- Purpose: it joins an oud's neck, ribs and top, hidden inside the front end of the bowl.
- Datum: the middle of the neck joint's face, level with the underside of the top.
- The ribs' inner faces are flats, 11.25 degrees apart round the bowl's axis. They lie 24.7 mm from it at the joint and widen at 45 degrees to 60.3 mm, 35.5 mm further in.
- The 2 mm top is glued over the block.
- The neck's dovetail drops in from the top side. It is 18 mm wide at the joint, 25 mm long and 20 mm deep, flares 10 degrees a side, and has 3.5 mm corner radii.
- The strings press the neck on the joint with 490 N and try to draw the dovetail out with about 200 N, for the instrument's life.
- Indoors; the instrument must be light. 300 a year.

This block is mostly glue surface, so I want light wood that glues well: spruce, routed to shape.

The outside follows the ribs with one flat for each, because a thin rib glued over a round block would touch only along a line. The block is 45 mm deep. That covers the whole 45 degree seat and leaves 19.5 mm of wood behind the socket.

The socket has 0.05 mm a side for glue and 0.5 mm at its end, so the neck's shoulder closes before the tail touches bottom. Its rounded corners let a router cutter make it in one setting. The 200 N pull spreads over two flanks of 25 x 20 mm, which is 0.2 MPa.

The thin places are at the joint's face, where the socket's mouth rounds outward: under its lower corners only 0.7 mm of spruce remains. The ribs glued round the outside back them up there.

The model, in CadQuery:

```python
"""Neck block. z runs toward the neck from the joint's face; the top lies on y = 0 and closes the dovetail's socket."""

import math
import cadquery as cq

BODY_L, TAIL_FLAT, SHOULDER = 490, 35, 45  # SHOULDER: the angle at which the outline meets the neck
RIM_ARCS = [(175, 25), (110, 40), (190, 25), (490, 20), (380, 25)]  # radius and angle, from the tail
RIBS = 15
RIB_T = 2.5
RIB_ANGLE = 180 / (RIBS + 1)
NECK_BLOCK_L = 45
DOVETAIL_W, DOVETAIL_L, DOVETAIL_H, DOVETAIL_FLANK, DOVETAIL_R = 18, 25, 20, 80, 3.5  # width at the shoulder, length, depth under the top
GLUE_GAP = 0.05
END_GAP = 0.5


def tan(degrees):
    return math.tan(math.radians(degrees))


def rim_end(inset):
    """Where the arcs of half the body's outline end, inset from the outside."""
    x, y, heading = TAIL_FLAT, inset, 0
    for radius, angle in RIM_ARCS:
        start, end = math.radians(heading), math.radians(heading + angle)
        x += (radius - inset) * (math.sin(end) - math.sin(start))
        y += (radius - inset) * (math.cos(start) - math.cos(end))
        heading += angle
    return x, y


def facets(plane, apothem):
    """The bowl's section: a flat for each rib."""
    return plane.polygon(2 * (RIBS + 1), 2 * apothem / math.cos(math.radians(RIB_ANGLE / 2)))


def section_plane(z):
    return cq.Workplane("XY", origin=(0, 0, z)).transformed(rotate=(0, 0, RIB_ANGLE / 2))


def dovetail(side_gap=0, end_gap=0):
    """The tail with a piece of its shoulder: the joint is z = 0, and the tail flares into the block."""
    length = DOVETAIL_L + end_gap
    mouth = DOVETAIL_W / 2 + side_gap
    end = mouth + length / tan(DOVETAIL_FLANK)
    return (
        cq.Workplane("XZ")
        .polyline([
            (-end, -length),
            (end, -length),
            (mouth, 0),
            (DOVETAIL_W, 0),
            (DOVETAIL_W, 3 * DOVETAIL_R),
            (-DOVETAIL_W, 3 * DOVETAIL_R),
            (-DOVETAIL_W, 0),
            (-mouth, 0),
        ])
        .close()
        .extrude(-DOVETAIL_H)
        .edges("|Y")
        .sort(lambda edge: abs(edge.Center().x))[:4]
        .fillet(DOVETAIL_R)
    )


low_x, low_y = rim_end(RIB_T)
rise = BODY_L - low_y

shoulder = facets(
    facets(section_plane(-rise), low_x).workplane(offset=rise),
    low_x - rise * tan(SHOULDER),
).loft(ruled=True)
above_top = cq.Workplane("XZ").rect(BODY_L, BODY_L).extrude(BODY_L)

result = (
    facets(section_plane(-NECK_BLOCK_L), low_x)
    .extrude(NECK_BLOCK_L - rise)
    .union(shoulder)
    .cut(above_top)
    .cut(dovetail(GLUE_GAP, END_GAP))
)
```
